Here is the carrier for four suction cups and two holding plates on a turning head. Origin: the turning axis; the top is the mounting face.

Above sits a 28 mm spindle flange with a 9.96 mm pilot 3 mm long, M3 threads at radius 11 on x and y, and a 3 mm dowel at 45 degrees standing 3 mm proud. Vacuum at -0.6 bar comes down the pilot, sealed by a 10 x 1.5 O-ring, into a manifold with an M8 x 1 stud that enters 5.25 mm from below. Cup stems with 6 x 6 mm spigots hang at (±57, ±57), held by M3 countersunk screws from above. Plate posts take the same screws at (±38, ±38) and (±61, 0); every second frame is fitted a quarter turned, and there the last two stand at (0, ±61). A gauge block sits over (57, -57), with M3 screws at (62, -47.5) and (47.5, -62).

The cups lift 51 N. Someone may press 100 N down at (54.5, -104). Keep it light, since it starts and stops every cycle. Twenty a year.

Light but stiff means putting metal only where something is fastened. The frame is a 132 mm square with its corners cut 9 mm, a 10.5 mm rim, a 36 mm hub and 11 mm diagonal ribs that run straight to the cups. Four windows take out the rest.

It is 9 mm thick. If one rib took all of the 100 N, 93 mm out from the hub's corner, it would see 9.3 N m on 148 mm³, or 63 MPa, so 6061-T6 is ample. The thickness also holds a 6.3 mm stem socket below and a full countersink above, and at the hub a 3.5 mm pilot bore over 5.5 mm of M8 x 1 thread. A 13.6 mm recess seats the O-ring.

It is milled in two set-ups and anodised. Outline, windows and through holes come from below; pilot, seal seat and countersinks from above. Every side of the rim has a post hole, so the frame also fits turned a quarter.

The model, in CadQuery:

```python
"""Cup frame. Underside on z = 0. Every second one is fitted a quarter turned, so each side of the rim has a post hole."""

import math
import cadquery as cq

CLEAR = {2.5: 2.9, 3: 3.4, 4: 4.5}
HEAD_BORE = {3: (6.2, 3.5), 4: (7.6, 4.5)}  # counterbores for ISO 4762 heads: diameter, depth
SINK_D = 6.9
DRILL_POINT = 140
DOWEL_SLIP = 3.02
REAM_STOCK = 0.2
FRAME_T = 9
FRAME_W = 132
FRAME_CORNER = 9
RIM_W, RIB_W, HUB_W, WINDOW_R = 10.5, 11, 36, 5.5
CUP_XY, RIB_POST_XY, RIM_POST_X = 57, 38, 61
HUB_RING_BORE = (13.6, 1.2)
PILOT_DEPTH, STEM_SOCKET = 3.5, (6.1, 6.3)
KEY_DOWEL_AT = 45
KEY_REAM = 3.5
KEY_DRILL = 4.2
FLANGE_SCREW_R = 11
PILOT_D = 10
MANIFOLD_THREAD = 8
GAUGE_SCREWS = [(5, 9.5), (-9.5, -5)]


def polar(r, angle):
    return (r * math.cos(math.radians(angle)), r * math.sin(math.radians(angle)))


def point_length(d):
    return d / 2 / math.tan(math.radians(DRILL_POINT / 2))


def dowel_hole(at, d, reamed, drilled):
    """The cutter for a reamed hole, drilled deeper with its point."""
    drill = round(d) - REAM_STOCK
    return (
        cq.Workplane("XZ", origin=at)
        .polyline([
            (0, 0),
            (d / 2, 0),
            (d / 2, -reamed),
            (drill / 2, -reamed),
            (drill / 2, -drilled),
            (0, -drilled - point_length(drill)),
        ])
        .close()
        .revolve(360, (0, 0, 0), (0, 1, 0))
    )


def octagon(width, corner):
    a, b = width / 2, width / 2 - corner
    return [(-b, -a), (b, -a), (a, -b), (a, b), (b, a), (-b, a), (-a, b), (-a, -b)]


def square_of(x, y):
    return [(x, y), (-x, y), (-x, -y), (x, -y)]


def circle_of(r, first):
    return [polar(r, first + 90 * k) for k in range(4)]


FLANGE_SCREWS = circle_of(FLANGE_SCREW_R, 0)
KEY_DOWEL = polar(FLANGE_SCREW_R, KEY_DOWEL_AT)
FRAME_OUTLINE = octagon(FRAME_W, FRAME_CORNER)
RIM_IN, RIB_OFF = FRAME_W / 2 - RIM_W, RIB_W / math.sqrt(2)
WINDOW = [(x, s * (x - RIB_OFF)) for x, s in ((HUB_W / 2, -1), (RIM_IN, -1), (RIM_IN, 1), (HUB_W / 2, 1))]
CUPS, RIB_POSTS, RIM_POSTS = square_of(CUP_XY, CUP_XY), square_of(RIB_POST_XY, RIB_POST_XY), circle_of(RIM_POST_X, 0)
GAUGE_AT = (CUP_XY, -CUP_XY)
FRAME_GAUGE_SCREWS = [(GAUGE_AT[0] + x, GAUGE_AT[1] + y) for x, y in GAUGE_SCREWS]

frame = cq.Workplane("XY").polyline(FRAME_OUTLINE).close().extrude(FRAME_T)

window_outline = cq.Sketch().polygon(WINDOW + WINDOW[:1]).vertices().fillet(WINDOW_R)
window = cq.Workplane("XY").placeSketch(window_outline).extrude(FRAME_T)
for k in range(4):
    frame = frame.cut(window.rotate((0, 0, 0), (0, 0, 1), 90 * k))

frame = (
    frame.faces(">Z").workplane(origin=(0, 0, 0))
    .pushPoints([(0, 0)]).cboreHole(MANIFOLD_THREAD, PILOT_D, PILOT_DEPTH)
    .pushPoints([(0, 0)]).hole(*HUB_RING_BORE)
    .pushPoints(CUPS + RIB_POSTS + RIM_POSTS).cskHole(CLEAR[3], SINK_D, 90)
    .pushPoints(FRAME_GAUGE_SCREWS).hole(3)
)
frame = frame.cut(dowel_hole((*KEY_DOWEL, FRAME_T), DOWEL_SLIP, KEY_REAM, KEY_DRILL))

frame = (
    frame.faces("<Z").workplane(origin=(0, 0, 0))
    .pushPoints(FLANGE_SCREWS).cboreHole(CLEAR[3], *HEAD_BORE[3])
    .pushPoints(CUPS).hole(*STEM_SOCKET)
)

result = frame
```
